Inside the upper arm of a haptic device, two straight links carry the elbow's drive between two pulleys, one on each side of the line through the pulley centres. The centres are 135 mm apart, the pitch radius is 10 mm, and the pulleys turn through 100 degrees. At each end the link joins a 0.8 mm stainless rope, which bends round the pulley; the link itself must never reach a pulley. Measured from the first pulley's centre, it passes guides at 50 and 88 mm, with slots 3.0 mm wide and 3.4 mm high that it should not rub. The pull is 107 N at most and never reverses. Any stretch is felt by the user's hand. With two in each device, 2,000 are needed a year.

The link sees only tension, so it can be thin, but it has to stretch far less than the rope it replaces. A 2.2 mm aluminium rod has 3.8 mm² of section, against 0.5 mm² for the rope's full circle, and weighs little.

Over 100 degrees the link travels 17.5 mm. At 106 mm long it leaves (135 - 106 - 17.5) / 2, or about 5.8 mm, to the point where the rope meets each pulley, at the ends of travel. The rod is thicker than the rope, and its inner edge would touch the pulley's rim, 9.6 mm in radius, 3.3 mm from that point. So it stays clear by about 2.5 mm. In the guides it has 0.4 mm to each side.

It is sawn from bar, then faced and drilled at both ends. The holes are 0.9 mm wide and 8 mm deep. The rope goes in and the rod is crimped on it, so there is no separate fitting to take up the room beside the pulleys. At the holes the pull makes 107 / 3.17 = 34 MPa. The rod's outer rims are chamfered 0.3 mm. The holes' mouths are drawn sharp, and must be deburred before the rope goes in.

The part in build123d (millimetres):

```python
"""Transfer rod, along Z from its end near the first pulley. That end travels between about 6 and 23 mm from the pulley's centre."""

import math
from build123d import *

DOWN, UP = (0, 0, -1), (0, 0, 1)
ROD_D = 2.2
ROD_L = 106
ROD_HOLE = 0.9
ROD_HOLE_L = 8


class Via(tuple):
    """A point of an outline that an arc runs through."""


def lean(length, angle):
    return length * math.tan(math.radians(angle))


def outline(*points):
    """A face through corners (x, y), rounded corners (x, y, radius) and arcs through Via points."""
    ring = [*points, points[0]]
    with BuildSketch() as sketch:
        with BuildLine():
            for k, (a, b) in enumerate(zip(ring, ring[1:])):
                if isinstance(b, Via):
                    ThreePointArc(a[:2], tuple(b), ring[k + 2][:2])
                elif not isinstance(a, Via):
                    Line(a[:2], b[:2])
        make_face()
        for x, y, radius in (p for p in points if len(p) == 3):
            fillet(sketch.vertices().sort_by_distance((x, y, 0))[0], radius)
    face = sketch.face()
    return face if face.normal_at().Z > 0 else -face


def hole(d, at, along, depth, point=True):
    """What a drill takes out, from a point on the face."""
    drill = turned((0, -0.5), (d / 2, -0.5), (d / 2, depth), (0, depth + point * lean(d / 2, 31)))
    return Plane(at, z_dir=along).location * drill


def turned(*points, about=Axis.Z, seam=200):
    """An outline of (radius, height) revolved."""
    lay = Plane.XZ if about == Axis.Z else Plane.XY if about == Axis.Y else Plane.YX
    return Solid.revolve(lay.location * outline(*points), 360, about).rotate(about, seam)


with BuildPart() as rod:
    Cylinder(ROD_D / 2, ROD_L, align=(Align.CENTER, Align.CENTER, Align.MIN))
    chamfer(rod.edges().filter_by(GeomType.CIRCLE), 0.3)
    add([hole(ROD_HOLE, (0, 0, 0), UP, ROD_HOLE_L), hole(ROD_HOLE, (0, 0, ROD_L), DOWN, ROD_HOLE_L)], mode=Mode.SUBTRACT)  # the rope ends are crimped in

result = rod.part
```
